Background: a welded box bed ends in thick plates that are bolted on after milling. Along the lower edge the box has only thin plate, so something must take the bolts there.

- Position: across the end of the box, between walls 1,220 mm apart, flush with the underside. A floor plate, 15 mm thick, butts against its inner side. It is welded to all three.
- Bolts: six M16, 25 mm above the underside, at 115, 345 and 575 mm on both sides of the centre line. They reach 27 mm in.
- Each bolt has a spacer, 40 mm across, ground to fit between this piece and the end plate.
- Pull: 51 kN hangs 143 mm outside the joint, and the upper bolts are 607 mm higher, which makes 12 kN on this row.
- The bolts must line up with holes set from the bed's milled top.
- Quantity: four a year.

The piece is a threaded bar that becomes part of the box. Flat bar of S355, 60 x 50 mm, is sawn to 1,220 mm and needs no other shaping.

The height of 50 gives each 40 mm spacer a full seat with 5 mm to spare above and below. The depth of 60 holds blind M16 threads 35 mm deep, with 6 mm of core hole beyond. The holes stay closed at the inner end, and 27 mm of engagement is 1.7 diameters. Each screw takes 2 kN of the pull, far below its preload.

Welding moves the bar, so it goes in blank. It is tapped after the box has been milled, in a jig that lies on the finished top. That puts the holes in line with the end plate. The bar's face stays as welded, since the ground spacers make up its error.

The model, in FreeCAD:

```python
"""Bed sill."""

import FreeCAD as App
import Part
from FreeCAD import Vector

PITCH = {3: 0.5, 4: 0.7, 5: 0.8, 6: 1, 8: 1.25, 10: 1.5, 12: 1.75, 16: 2, 20: 2.5, 24: 3}
CORE = {3: 2.5, 4: 3.3, 5: 4.2, 6: 5, 8: 6.8, 10: 8.5, 12: 10.2, 16: 14, 20: 17.5, 24: 21}
RUN_OUT = 3  # pitches of core hole under a blind thread
BED_W = 1250
BED_WALL = 15
SILL_W = 60
SILL_H = 50
EDGE_ROW = range(-575, 576, 230)
EDGE_THREAD = 35
BED_RIB_W = BED_W - 2 * BED_WALL


def holes(shape, d, depth, points, direction):
    return shape.cut([Part.makeCylinder(d / 2, depth, p, direction) for p in points])


def blind_threads(shape, size, depth, points, direction):
    """Tapped holes that go into a face, with the core hole under them."""
    shape = holes(shape, size, depth, points, direction)
    return holes(shape, CORE[size], depth + RUN_OUT * PITCH[size], points, direction)


SILL_TAPPED = [Vector(0, y, SILL_H / 2) for y in EDGE_ROW]

sill = Part.makeBox(SILL_W, BED_RIB_W, SILL_H, Vector(-SILL_W, -BED_RIB_W / 2, 0))
sill = blind_threads(sill, 16, EDGE_THREAD, SILL_TAPPED, Vector(-1, 0, 0))

result = sill
Part.show(result)
```
